Design the catch that keeps a basket's fold-up gate shut. There is one at each upper side of the gate, and it is worked with gloves.

Datum: an M6 pivot screw in the gate's outer face, gate shut.
- A stud on the fixed post lies 32 mm to the side, level with the pivot. Its neck is 6 mm in diameter and 6.1 mm long, behind a head 12 mm across flats.
- A 5 mm pin stands on the gate 15 mm below the pivot, for use as a stop.
- On the pivot screw, a 1.6 mm washer lies between gate and catch. Outside the catch are a wave washer, whose friction holds it where it is turned, and a lock nut.
- The catch stands upright when open and, once turned down, must stay on the stud by its own weight.
- If it misses the stud, the gate must stay visibly ajar.
- A cord with an M4 end screws into the catch, 48 mm from the pivot.
- A sliding casualty pushes the gate outward: 330 N against each stud's head.
- Mud and rain; 200 a year.

The catch is a flat lever, 22 mm wide and 4 mm thick, so it fits the 6.1 mm neck with room for paint and dirt. It is laser-cut from S355, then drilled and tapped M4 for the cord.

A slot 7.5 mm wide opens on the side that leads as it turns down. Its mouth is flared, and its floor lies 3 mm past the centre line, so the 6 mm neck comes to rest level with the pivot. The arm runs on to 56 mm, which puts weight beyond the stud and gives a glove a hold.

The one pin stops it both ways. A heel meets it when the lever is upright. A spur passes it by 0.5 mm when latched; if the lever misses the stud, the spur stops it 2 degrees further on, and it stands in the way of the gate.

The outward push bends the plate. Beside the spur, 330 N x 21 mm over 22 x 4 mm gives 118 MPa.

The model, in OpenSCAD:

```openscad
// Gate hook.
//
// Turns toward its own y onto the stud, and lies there by its weight and a wave washer; open, its heel meets the stop pin.
// If it misses the stud, its spur meets that pin, and it holds the gate plainly ajar. One hook of each gate has a pull loop in its tail.

$fn = 96;

TUBE = [20, 20, 1.5, 2.5];
T = TUBE[0];
OPENING = 500;
GATE_POST_X = (OPENING + T) / 2;
GATE_W = 476;
HOOK_REACH = GATE_POST_X - (GATE_W - T) / 2;
HOOK = [22, 56, 4];
HOOK_SLOT = 7.5;
LOOP_AT = 48;
// behind each hook's pivot; a hook that misses its stud turns 2 degrees on
STOP_PIN = [5, 6];
STOP_PIN_AT = 15;
HOOK_OVER = 0.5;
STUD_D = 6;

function xy(p) = [p[0], p[1]];
function unit(v) = v / norm(v);

// The arc of radius r in corner p, between its neighbours a and b.
function corner_arc(a, p, b, r) =
    let (
        u = unit(a - p),
        v = unit(b - p),
        half = acos(u * v) / 2,
        centre = p + unit(u + v) * r / sin(half),
        start = p + u * r / tan(half) - centre,
        from = atan2(start[1], start[0]),
        sweep = (180 - 2 * half) * (cross(u, v) < 0 ? 1 : -1),
        steps = ceil($fn * abs(sweep) / 360)
    )
    [for (i = [0 : steps]) centre + r * [cos(from + sweep * i / steps), sin(from + sweep * i / steps)]];

// Holes in the sketch at hand.
module pierce(points, d) {
    difference() {
        children();
        for (p = points) translate(p) circle(d = d);
    }
}

// An outline from [x, y, radius] corners.
module rounded_outline(points) {
    n = len(points);
    polygon([
        for (i = [0 : n - 1])
            each corner_arc(xy(points[(i + n - 1) % n]), xy(points[i]), xy(points[(i + 1) % n]), points[i][2])
    ]);
}

module gate_hook() {
    w = HOOK[0];
    l = HOOK[1];
    t = HOOK[2];
    // the slot's near and far walls, seen from the pivot
    near = HOOK_REACH - HOOK_SLOT / 2;
    far = HOOK_REACH + HOOK_SLOT / 2;

    tail = [[l, -w / 2, 8], [l, w / 2, 8]];
    mouth = [
        [far, w / 2, 3],
        [far, -STUD_D / 2, STUD_D / 2],
        [near, -STUD_D / 2, STUD_D / 2],
        [near, 1, 5],
        [near - 4, w / 2, 3]
    ];
    heel = [
        [-w / 2, -STOP_PIN[0] / 2, 0.8],
        [-STOP_PIN_AT - 4, -STOP_PIN[0] / 2, 1],
        [-STOP_PIN_AT - 4, -w / 2, 4]
    ];
    face = STOP_PIN[0] / 2 + HOOK_OVER;
    spur = [
        [face + 8, w / 2, 2],
        [face + 8, STOP_PIN_AT + 4, 4],
        [face, STOP_PIN_AT + 4, 1],
        [face, w / 2, 0.8]
    ];

    linear_extrude(height = t)
        pierce([[LOOP_AT, 0]], 4)
            pierce([[0, 0]], 6.3)
                rounded_outline(concat(tail, mouth, spur, [[-w / 2, w / 2, 10]], heel));
}

gate_hook();
```
